Design the headphones that a small indoor toy robot wears, 300 a year, fitted and removed by hand without tools. Taking the point midway between the ears as datum, the head's side walls stand at x ±33, are 1.8 thick and have openings 10.3 x 6.3 with R1 corners on the ear axis, their long sides running front to back and falling 5 degrees toward the rear; the head's top is 19 above the datum, two aerials reach x ±24 at 30 above it, and nothing may rise more than 44.6. Each ear carries a glued five-pointed badge, 9.3 from centre to tip and 1.6 thick, and the headphones must stay on when pushed along the wall, yet bear no lasting strain at rest.

With no tools allowed, the band itself has to be the spring. The piece is PLA, printed lying on its back on supports, so the layers run round the band and bending doesn't pull them apart.

The band is 5.8 mm round and its centreline peaks 41.6 mm above the ears, clear of the aerials. Its top, at 41.6 + 2.9 = 44.5 mm, is just within the limit. About 8 N spreads it far enough for the catches to pass the walls. At the crown that gives 8 x 41.6 = 333 N mm on 19 mm³, or 17 MPa, which PLA bears for a moment. At rest the band is unstrained, since PLA would creep.

The catches are 10 x 6 mm and 2.4 mm deep, so they pass right through the wall. Their sides are square: a push along the wall can't cam them out.

Each cup is 39 mm across with a 30 mm dome. A recess 0.4 mm deep in the dome's flat end places the badge for gluing. The band is blended into the cups at 1 mm.

The part in FreeCAD (millimetres):

```python
"""Headphones, drawn upright with the origin midway between the ears; on the head they lean 5 degrees back. The band is a spring: 8 N spreads the cups over the head's rear corners, and their catches snap into the openings in its walls. It rests unstrained, as PLA creeps."""

import math
import FreeCAD as App
import Part
from FreeCAD import Vector

SNUG = 0.15                     # a side, round the star
BREAK = 0.3
BODY_W = 66.0
HALF = BODY_W / 2
CUP_D, CUP_T, CUP_EDGE_IN, CUP_EDGE_OUT = 39.0, 7.0, 2.5, 3.5
DOME_D, DOME_T, DOME_EDGE = 30.0, 4.2, 4.0
BAND_D, BAND_R, BAND_FLAT, BAND_TOP, BAND_BLEND = 5.8, 29.5, 7.5, 41.6, 1.0
CATCH_L, CATCH_W, CATCH_H, CATCH_R = 10.0, 6.0, 2.4, 1.0
STAR_R = 10.2
STAR_WAIST = 4.3
STAR_TIP = 0.5
STAR_SEAT = 0.4


def rounded(corners):
    """A flat face from its corners in order, each given as (x, y, radius)."""
    points = [Vector(x, y, 0) for x, y, radius in corners]
    bends = []
    for k, point in enumerate(points):
        radius = corners[k][2]
        if not radius:
            bends.append([point])
            continue
        before = (points[k - 1] - point).normalize()
        after = (points[(k + 1) % len(points)] - point).normalize()
        half = before.getAngle(after) / 2
        run = radius / math.tan(half)
        middle = (before + after).normalize() * (radius / math.sin(half) - radius)
        bends.append([point + before * run, point + middle, point + after * run])
    edges = []
    for k, bend in enumerate(bends):
        if len(bend) == 3:
            edges.append(Part.Arc(*bend).toShape())
        edges.append(Part.LineSegment(bend[-1], bends[(k + 1) % len(bends)][0]).toShape())
    return Part.Face(Part.Wire(edges))


def toothed(count, tip, root, tip_radius):
    """A ring of teeth, the first on +x."""
    corners = []
    for k in range(2 * count):
        r, angle = (tip, root)[k % 2], math.pi * k / count
        corners.append((r * math.cos(angle), r * math.sin(angle), (tip_radius, 0)[k % 2]))
    return rounded(corners)


def star_outline(grow):
    # All flanks are equally far from the centre, so growing the star scales its corners
    step = math.pi / 5
    half = math.atan2(STAR_WAIST * math.sin(step), STAR_R - STAR_WAIST * math.cos(step))
    scale = 1 + grow / (STAR_R * math.sin(half))
    star = toothed(5, STAR_R * scale, STAR_WAIST * scale, STAR_TIP + grow)
    return star.rotated(Vector(0, 0, 0), Vector(0, 0, 1), 90)


def on_side(shape, x):
    """Stands a flat shape upright at x, its x along y and its y along z."""
    return shape.transformed(App.Placement(Vector(x, 0, 0), App.Rotation(Vector(1, 1, 1), 120)).toMatrix())


face = HALF + CUP_T + DOME_T

# One cup: cushion and dome
profile = rounded([
    (HALF, 0, 0),
    (face, 0, 0),
    (face, DOME_D / 2, DOME_EDGE),
    (HALF + CUP_T, DOME_D / 2, 0),
    (HALF + CUP_T, CUP_D / 2, CUP_EDGE_OUT),
    (HALF, CUP_D / 2, CUP_EDGE_IN),
])
cup = profile.revolve(Vector(0, 0, 0), Vector(1, 0, 0), 360)
cup = cup.cut(on_side(star_outline(SNUG), face).extrude(Vector(-STAR_SEAT, 0, 0)))

# Its catch, square on all sides, so that no push or pull along the wall cams it out
catch = rounded([
    (-CATCH_L / 2, -CATCH_W / 2, CATCH_R),
    (CATCH_L / 2, -CATCH_W / 2, CATCH_R),
    (CATCH_L / 2, CATCH_W / 2, CATCH_R),
    (-CATCH_L / 2, CATCH_W / 2, CATCH_R),
])
catch = on_side(catch, HALF).extrude(Vector(-CATCH_H, 0, 0))
catch = catch.makeChamfer(BREAK, [e for e in catch.Edges if e.CenterOfMass.x < HALF - CATCH_H + 0.01])
cup = cup.fuse(catch).removeSplitter()

# Band, blended into the cups
reach, low = BAND_FLAT + BAND_R, BAND_TOP - BAND_R
diagonal = BAND_R * math.sqrt(0.5)
path = Part.Wire([
    Part.Arc(Vector(-reach, 0, low), Vector(-BAND_FLAT - diagonal, 0, low + diagonal), Vector(-BAND_FLAT, 0, BAND_TOP)).toShape(),
    Part.LineSegment(Vector(-BAND_FLAT, 0, BAND_TOP), Vector(BAND_FLAT, 0, BAND_TOP)).toShape(),
    Part.Arc(Vector(BAND_FLAT, 0, BAND_TOP), Vector(BAND_FLAT + diagonal, 0, low + diagonal), Vector(reach, 0, low)).toShape(),
])
section = Part.Wire(Part.Circle(Vector(-reach, 0, low), Vector(0, 0, 1), BAND_D / 2).toShape())
band = path.makePipeShell([section], True, False)

phones = cup.multiFuse([cup.mirror(Vector(0, 0, 0), Vector(1, 0, 0)), band]).removeSplitter()
seams = [e for e in phones.Edges if abs(e.CenterOfMass.x) > HALF and isinstance(e.Curve, Part.BSplineCurve)]
phones = phones.makeFillet(BAND_BLEND, seams)

result = phones
Part.show(result)
```
